Three small gearboxes in a toy robot each start with a pinion on a brushed motor. Design that pinion.

- Motor shaft: 2 mm, knurled, 8,000 rpm under load, 2.3 mN m at the most.
- It drives a 34-tooth acetal gear, module 0.5, 20 degree pressure angle, profile shift -0.3, at 11.5 mm centres. The reduction is 34:12.
- Heights from the motor's front face: the motor's own boss (6 mm across) ends at 1.6 mm, the gear's teeth run from 1.9 to 4.3 mm, and the gearbox lid begins at 5.2 mm.
- It must not turn or creep on the shaft, and should run quietly with a little grease.
- 300,000 a year.

The ratio fixes 12 teeth. At 20 degrees, a standard gear with fewer than 17 teeth is undercut at the root, and 12 teeth need a shift of about 0.30 to avoid it. I use +0.3, which also matches the gear's -0.3 and keeps the 11.5 mm centres.

Tooth load is small: 2.3 mN m on a 3 mm pitch radius is 0.8 N. Moulded acetal carries that easily, runs quietly and needs no cutting.

The pinion is 3.1 mm long. That covers the gear's 2.4 mm face with some to spare at both ends and still fits between motor boss and lid. The bore is 1.95 mm, a press fit on the knurled 2 mm shaft, and opens to 2.4 mm at one end so that it starts straight. About 1.5 mm of wall remains between bore and tooth root to hold the press.

The model, in build123d:

```python
"""Motor pinion. z = 0 is its end toward the motor, 1.7 mm in front of the motor's front face."""

from math import acos, cos, degrees, pi, radians, sin, sqrt, tan
from build123d import *

Z = Vector(0, 0, 1)
CUT = Mode.SUBTRACT


def polar(r, angle):
    return r * cos(radians(angle)), r * sin(radians(angle))


def ring(at, way, *profile):
    """A closed profile of (diameter, height), revolved about the line from at along way."""
    face = Face(Wire.make_polygon([(d / 2, 0, h) for d, h in profile]))
    return Solid.revolve(face, 360, Axis.Z).moved(Plane(at, z_dir=way).location)


def turned(at, way, *profile):
    return ring(at, way, (0, profile[0][1]), *profile, (0, profile[-1][1]))


MODULE = 0.5
PINION = 12
SHIFT = 0.3
BACKLASH = 0.1
LEVEL = 3


def teeth(count, shift, phase=0):
    """The face of an involute spur gear, 20 degrees, with a tooth at phase pitches from +x."""
    pitch = MODULE * count / 2
    base, tip, root = pitch * cos(radians(20)), pitch + MODULE * (1 + shift), pitch - MODULE * (1.25 - shift)
    involute = lambda r: sqrt(max((r / base) ** 2 - 1, 0)) - acos(min(base / r, 1))
    half = lambda r: degrees((MODULE * (pi / 2 + 2 * shift * tan(radians(20))) - BACKLASH / 2) / (2 * pitch) + involute(pitch) - involute(r))
    edges, flank = [], (root, (max(root, base) + tip) / 2, tip)
    for k in range(count):
        at = 360 * (k + phase) / count
        up, down = [polar(r, at - half(r)) for r in flank], [polar(r, at + half(r)) for r in flank[::-1]]
        edges += [Edge.make_three_point_arc(*up), Edge.make_line(up[-1], down[0]), Edge.make_three_point_arc(*down),
                  Edge.make_line(down[-1], polar(root, at + 360 / count - half(root)))]
    return Face(Wire(edges))


with BuildPart() as pinion:
    extrude(teeth(PINION, SHIFT), LEVEL + 0.1, dir=Z)
    add(turned((0, 0, 0), Z, (2.4, 0), (1.95, 0.3), (1.95, 4)), mode=CUT)

result = pinion.part
```
